Please design the sun gear of a robot joint's second planetary stage. It takes 32 N m at peak from a carrier plate and drives three planets.

The carrier's front face is zero. The carrier is 3 mm thick, behind that face, and its bore has 23 internal teeth of module 0.8, between diameters 17.4 and 19.2. The planets have 34 teeth, module 0.8, 20°, and run from +3.9 to +13.9 with their centres 22.8 off the axis. The mesh may have 0.07 of backlash, half of it from your part.

A bronze washer faces your front end at +14.2, and you need 0.3 of play there. Your rear end carries another bronze washer, 12.4 × 14.2 × 1, whose rear face must lie at −3.2. A tube, 11.4 across, turns at another speed in your centre. Sun and carrier must stay together as one floating unit. Gear grease, 1,000 a year.

Each mesh carries 32 / (3 × 0.0092) = 1.16 kN, and the flanks then see about 1,540 MPa. That calls for a hard case on a tough core: 16MnCr5, hobbed and carburised.

The 23 teeth run the whole length. Over the last 3 mm their tips are turned down from 20 to 19.23, and there they serve as the spline in the carrier. One hobbing pass makes both. The ground tips are 0.03 larger than the carrier's 19.2, so the sun presses in and stays centred, and the full teeth stop on the carrier's face. The spline flanks see only about 60 MPa.

A 12.2 bore clears the tube by 0.4. The rear recess, 14.24 across and 0.8 deep, leaves the bonded washer 0.2 proud. Over it 1.1 mm of steel remains under the tooth roots. The front end stops at +13.9 and is ground, since it rubs on bronze.

CAD program (CadQuery, mm):

```python
"""Output sun. The carrier's front face, the brief's zero, is at z = 36.8; +z points to the front."""

import math
import cadquery as cq

PRESS = 0.03  # the interference on the ground tips of the output sun's spline
BOND = 0.04  # the gap that retaining compound fills
EDGE = 0.2  # a broken edge
LEAD = 0.4  # a lead-in
Z_FRONT = 65  # the tooth cut runs from z = 0 to here, past both ends of the gear
PRESSURE_ANGLE = 20
IN_FACE = 7
OUT_MODULE = 0.8
OUT_SUN = 23
OUT_FACE = 10
OUT_THIN = 0.035
SIDE_ROOM = 0.3
Z_OUT_PLANET, Z_IN_PLANET = 40.7, 26.5
Z_CARRIER = Z_OUT_PLANET + OUT_FACE + SIDE_ROOM
MIDDLE_T = 3
Z_MIDDLE = Z_IN_PLANET + IN_FACE + SIDE_ROOM
SUN_BORE, SUN_WASHER = 12.2, (12.4, 14.2, 1)  # bore, outside, thickness; each washer is bonded in a recess
SUN_WASHER_PROUD = 0.2
SUN_FLOAT = 0.3
Z_SUN_WASHERS = (Z_MIDDLE - SUN_WASHER_PROUD, Z_CARRIER)
Z_OUT_SUN_TOP = Z_SUN_WASHERS[1] - SUN_FLOAT
OUT_SPLINE_D = 19.2


def polar(radius, angle):
    return radius * math.cos(math.radians(angle)), radius * math.sin(math.radians(angle))


def spaced(count, first=0):
    return [first + k * 360 / count for k in range(count)]


def toothed(module, teeth, thin, root, foot, top, crest):
    """Involute teeth, one on +x: the flanks run from diameter foot to top, and arcs through root and crest join them."""
    alpha = math.radians(PRESSURE_ANGLE)
    base = module * teeth * math.cos(alpha)
    involute = lambda angle: math.tan(angle) - angle
    half = lambda d: math.degrees((math.pi * module / 2 - thin) / (module * teeth) + involute(alpha) - involute(math.acos(min(base / d, 1))))
    middle = (foot + top) / 2
    face = cq.Workplane("XY").moveTo(*polar(foot / 2, -half(foot)))
    for a in spaced(teeth):
        face = (
            face.threePointArc(polar(middle / 2, a - half(middle)), polar(top / 2, a - half(top)))
            .threePointArc(polar(crest / 2, a), polar(top / 2, a + half(top)))
            .threePointArc(polar(middle / 2, a + half(middle)), polar(foot / 2, a + half(foot)))
            .threePointArc(polar(root / 2, a + 180 / teeth), polar(foot / 2, a + 360 / teeth - half(foot)))
        )
    return face.close()


def tip_d(module, teeth):
    return module * (teeth + 2)


def output_sun_section():
    tip, bore, spline = tip_d(OUT_MODULE, OUT_SUN) / 2, SUN_BORE / 2, (OUT_SPLINE_D + PRESS) / 2
    low, top, washer, recess = Z_MIDDLE, Z_OUT_SUN_TOP, (SUN_WASHER[1] + BOND) / 2, Z_SUN_WASHERS[0] + SUN_WASHER[2]
    return cq.Workplane("XZ").polyline([
        (bore, recess), (washer, recess),
        (washer, low + EDGE), (washer + EDGE, low),
        (spline - LEAD, low), (spline, low + LEAD),
        (spline, low + MIDDLE_T), (tip, low + MIDDLE_T),
        (tip, top - LEAD), (tip - LEAD, top),
        (bore + EDGE, top), (bore, top - EDGE),
    ]).close()


blank = output_sun_section().revolve(360, (0, 0, 0), (0, 1, 0))
top = tip_d(OUT_MODULE, OUT_SUN) + OUT_MODULE / 5
teeth = toothed(
    OUT_MODULE, OUT_SUN, OUT_THIN, OUT_MODULE * (OUT_SUN - 2.5), OUT_MODULE * (OUT_SUN - 1.7), top, top
).extrude(Z_FRONT)

result = blank.intersect(teeth)
```
